Six small blocks brake a fishing reel's spool during the cast: each slides on a radial pin, is thrown outward at up to about 11,000 rpm, and rubs on a fixed nickel-plated ring of 10.8 mm inner radius. The pin is 1.2 mm thick and leaves a hub at a radius of 6.2 mm; it has a 1.5 mm bead from 7.5 to 7.9 mm and a 1.8 mm head from 9.4 to 9.9 mm, heat-staked once the block is on, and the angler must be able to push a block in past the bead, where it stays out of action. The spool's face passes 2 mm from the pin's centre line, and 240,000 blocks are needed a year.

A part this small and this numerous is moulded, in nylon (PA6), which slides on the metal ring and gives enough to snap over a bead.

The block is a cylinder 3.4 mm across and 2.4 mm long, which leaves 0.3 mm to the spool's face. Its bore has two steps. At the inner end a land of 1.4 mm bore, 0.8 mm long, runs on the pin and has to be forced over the 1.5 mm bead. Beyond it the bore opens to 2 mm, so the pin's 1.8 mm head fits inside.

Parked, the land lies under the bead, with 0.5 mm to the hub and the outer end 1.6 mm short of the ring. In action the block meets the ring nearly 0.3 mm before its land would reach the head. At 11,000 rpm its 0.017 g presses with about 0.2 N. The outer edge is chamfered by 0.4 mm.

CAD program (FreeCAD, mm):

```python
"""Brake block. Z = 0 is its inner end, and Z points outward along the pin."""

import FreeCAD as App
import Part
from FreeCAD import Vector

BLOCK_D = 3.4
BLOCK_L = 2.4
BLOCK_LAND = (1.4, 0.8)
BLOCK_MOUTH = 2

land_d, land_l = BLOCK_LAND

block = Part.makeCylinder(BLOCK_D / 2, BLOCK_L)
outer_edges = [e for e in block.Edges if e.BoundBox.ZMin > BLOCK_L / 2]
block = block.makeChamfer(0.4, outer_edges)

land = Part.makeCylinder(land_d / 2, BLOCK_L)
mouth = Part.makeCylinder(BLOCK_MOUTH / 2, BLOCK_L - land_l, Vector(0, 0, land_l))
block = block.cut(land).cut(mouth)

result = block
Part.show(result)
```
